This part holds the upper magnet of a disk drive's head actuator above the moving coil and closes the flux. Datum: centre line, connector end and underside. The magnet's upper face lies at height 21.0, and covers 14.5 to 29 mm radius about the arm's pivot (-3.3, 60.2), from 184° to 265°. The part stands on a lower yoke at height 9.8, which has M2 threads at (-28.9, 63.7) and (2.6, 38); a plastic post supports it at (-32.4, 29). It also holds two 2.5 x 16 mm hardened stop pins at (-35.5, 49.1) and (-20.7, 28.1), which enter the lower yoke. About 110 N of magnet force pulls it down. Room: x from -42 to 9, y from 20 to 70.4, height up to 24; moving parts sweep 10 mm round the pivot, and 12.5 mm on its connector side. The disks, 70 mm across about (0, 101.2), cut into this room, and so does a ledge of their shroud, up to height 18.9, with its edge from (-23, 71) to (-11.8, 64.8). Two screw heads, 4.6 mm across and 1.5 mm high, stand on the lower yoke at (-36, 56) and (3.4, 25.4). We need 2,000,000 a year.

The part has to carry flux and also stand up, so I bend it from one sheet: soft steel DC01, 2.5 mm thick, nickel-plated. The plate then ends at 23.5 mm.

Two legs on adjoining sides reach down 11.2 mm from the plate's underside to the soles. With the post they make three supports round the magnet. There is no room for feet that point outward, so they turn back under the plate. The driver has to reach them from above, which is why the plate has a 3.6 mm hole over each 2.2 mm screw hole.

The legs set the air gap over the coil, so they are coined to height after bending. The pin holes are 2.49 mm for a press fit. The pins stick out below and lead the yoke down against the magnets' pull. The inner edge of the plate is hollowed to clear the arm's sweep.

The part in FreeCAD (millimetres):

```python
"""Top yoke. x and y run from the drive's centre line and connector end; z runs up from the plate's underside, which lies at height 21.0 in the drive."""

from math import cos, radians, sin, tan
import FreeCAD as App
import Part
from FreeCAD import Vector


def polar(r, angle, about=(0, 0)):
    return (about[0] + r * cos(radians(angle)), about[1] + r * sin(radians(angle)))


PIVOT = (-3.3, 60.2)
COIL_Z, COIL_T, AIR_GAP = 14.2, 2.4, 0.6
STOPS = [(34, 199), (36.5, 241.5)]
STOP_SEAT_D = 2.49
STOP_PLACES = [polar(r, a, PIVOT) for r, a in STOPS]
MAGNET_T = 3.8
YOKE_T, YOKE_BEND_R = 2.5, 1.5
YOKE_SEAT = COIL_Z - AIR_GAP - MAGNET_T - YOKE_T
YOKE_Z = COIL_Z + COIL_T + AIR_GAP + MAGNET_T
YOKE_LEG = YOKE_Z - YOKE_SEAT - YOKE_T
YOKE_LEFT, YOKE_FOOT, BEND_X, BEND_Y = -39.7, 22.8, 3.7, 65.5
LEG_X_END, LEG_Y_END, LEG_NOTCH = 44.7, -18.3, (7, 1.6)  # the notches clear the shroud and a screw: their width, and how far under the plate
FOOT_LENGTH, FOOT_SPOT, FOOT_HOLE_D = 4.4, 0.6, 2.2  # each leg ends in a foot that is screwed to the lower yoke
TOP_YOKE = [(YOKE_LEFT, BEND_Y, 0), (YOKE_LEFT, 39.5, 4), (-30.5, YOKE_FOOT, 5), (BEND_X, YOKE_FOOT, 0), (BEND_X, LEG_X_END, 0), (1.7, 46.4, 2), (-8.8, 46.6, 3.5),
            (-10.3, 52.8, 2), (-16, 55, 4.5), (-16.2, 62.5, 3), (LEG_Y_END, BEND_Y, 0)]
FOOT_SCREWS, ACCESS_D = [(-28.9, 63.7), (2.6, 38)], 3.6  # screw and driver pass through the top plate
YOKE_SCREWS = [(-36, 56), (3.4, 25.4)]
YOKE_RECESS_W, YOKE_RECESS, YOKE_RECESS_WAYS = 10.5, 0.8, (90, 0)
YOKE_HOLES, YOKE_HOLE_D, YOKE_CHAMFER = [(-20.4, 63.7), YOKE_SCREWS[1]], 2.6, 0.25
YOKE_MOUTHS = [(FOOT_SCREWS, ACCESS_D, YOKE_T - YOKE_RECESS), (YOKE_HOLES, YOKE_HOLE_D, YOKE_T), (STOP_PLACES, STOP_SEAT_D, YOKE_T)]  # places, diameter, height
YOKE_PEGS, YOKE_PEG_D, YOKE_PEG_H = [(-35.2, 61), (-0.3, 30.7)], 2.8, 0.7
UP, DOWN = Vector(0, 0, 1), Vector(0, 0, -1)


def outline(corners):
    """A level sketch through (x, y, corner radius)."""
    points = [Vector(x, y, 0) for x, y, _ in corners]
    edges = []
    last = points[0]  # the first corner is sharp
    for i in range(1, len(points)):
        corner, r = points[i], corners[i][2]
        if not r:
            edges.append(Part.makeLine(last, corner))
            last = corner
            continue
        before = (points[i - 1] - corner).normalize()
        after = (points[(i + 1) % len(points)] - corner).normalize()
        half = before.getAngle(after) / 2
        start = corner + before * (r / tan(half))
        middle = corner + (before + after).normalize() * (r / sin(half) - r)
        end = corner + after * (r / tan(half))
        edges.append(Part.makeLine(last, start))
        edges.append(Part.Arc(start, middle, end).toShape())
        last = end
    edges.append(Part.makeLine(last, points[0]))
    return Part.Face(Part.Wire(edges))


def bend(r, z, start, end):
    """An upright arc about (0, z), between two angles."""
    points = [polar(r, a, (0, z)) for a in (start, (start + end) / 2, end)]
    return Part.Arc(*[Vector(x, 0, h) for x, h in points]).toShape()


yoke = outline(TOP_YOKE).extrude(Vector(0, 0, YOKE_T))

# corner, turn about z, width
legs = ((Vector(BEND_X, LEG_X_END, 0), 0, LEG_X_END - YOKE_FOOT), (Vector(YOKE_LEFT, BEND_Y, 0), 90, LEG_Y_END - YOKE_LEFT))
inner, outer = YOKE_BEND_R, YOKE_BEND_R + YOKE_T
ankle = outer - YOKE_LEG
# leg and foot
foot = Part.makePolygon([
    Vector(0, 0, -YOKE_LEG),
    Vector(-FOOT_LENGTH, 0, -YOKE_LEG),
    Vector(-FOOT_LENGTH, 0, YOKE_T - YOKE_LEG),
    Vector(0, 0, YOKE_T - YOKE_LEG),
])
profile = Part.Face(Part.Wire([
    bend(outer, -YOKE_BEND_R, 90, 0),
    Part.makeLine(Vector(outer, 0, -YOKE_BEND_R), Vector(outer, 0, ankle)),
    bend(outer, ankle, 0, -90),
    *foot.Edges,
    bend(inner, ankle, -90, 0),
    Part.makeLine(Vector(inner, 0, ankle), Vector(inner, 0, -YOKE_BEND_R)),
    bend(inner, -YOKE_BEND_R, 0, 90),
    Part.makeLine(Vector(0, 0, 0), Vector(0, 0, YOKE_T)),
]))
for corner, turn, width in legs:
    leg = profile.extrude(Vector(0, -width, 0))
    notch = Part.makeBox(20, LEG_NOTCH[0] + 1, 20, Vector(-10, -width - 1, -LEG_NOTCH[1] - 20))
    leg = leg.cut(notch).rotated(Vector(0, 0, 0), UP, turn).translated(corner)
    yoke = yoke.fuse(leg).removeSplitter()

# each recess runs from its screw out past the bend
half_w = YOKE_RECESS_W / 2
sides = Part.makePolygon([Vector(0, -half_w, 0), Vector(10, -half_w, 0), Vector(10, half_w, 0), Vector(0, half_w, 0)])
round_end = Part.Arc(Vector(0, half_w, 0), Vector(-half_w, 0, 0), Vector(0, -half_w, 0)).toShape()
slot = Part.Face(Part.Wire([round_end, *sides.Edges])).extrude(Vector(0, 0, YOKE_RECESS))
for (x, y), turn in zip(FOOT_SCREWS, YOKE_RECESS_WAYS):
    recess = slot.rotated(Vector(0, 0, 0), UP, turn).translated(Vector(x, y, YOKE_T - YOKE_RECESS))
    yoke = yoke.cut(recess)

for places, d, z in YOKE_MOUTHS:
    for x, y in places:
        mouth = Vector(x, y, z)
        yoke = yoke.cut(Part.makeCylinder(d / 2, z + 1, mouth, DOWN))
        yoke = yoke.cut(Part.makeCone(d / 2 + YOKE_CHAMFER, d / 2, YOKE_CHAMFER, mouth, DOWN))
for x, y in FOOT_SCREWS:
    access = Part.makeCylinder(ACCESS_D / 2, YOKE_LEG - YOKE_T + FOOT_SPOT, Vector(x, y, 0), DOWN)
    hole = Part.makeCylinder(FOOT_HOLE_D / 2, YOKE_LEG + 1, Vector(x, y, 0), DOWN)
    yoke = yoke.cut(access.fuse(hole))

# half-sheared pegs beside the magnet's ends
for x, y in YOKE_PEGS:
    peg = Part.makeCylinder(YOKE_PEG_D / 2, YOKE_PEG_H, Vector(x, y, -YOKE_PEG_H))
    yoke = yoke.cut(peg.translated(Vector(0, 0, YOKE_T))).fuse(peg)

result = yoke.removeSplitter()
Part.show(result)
```
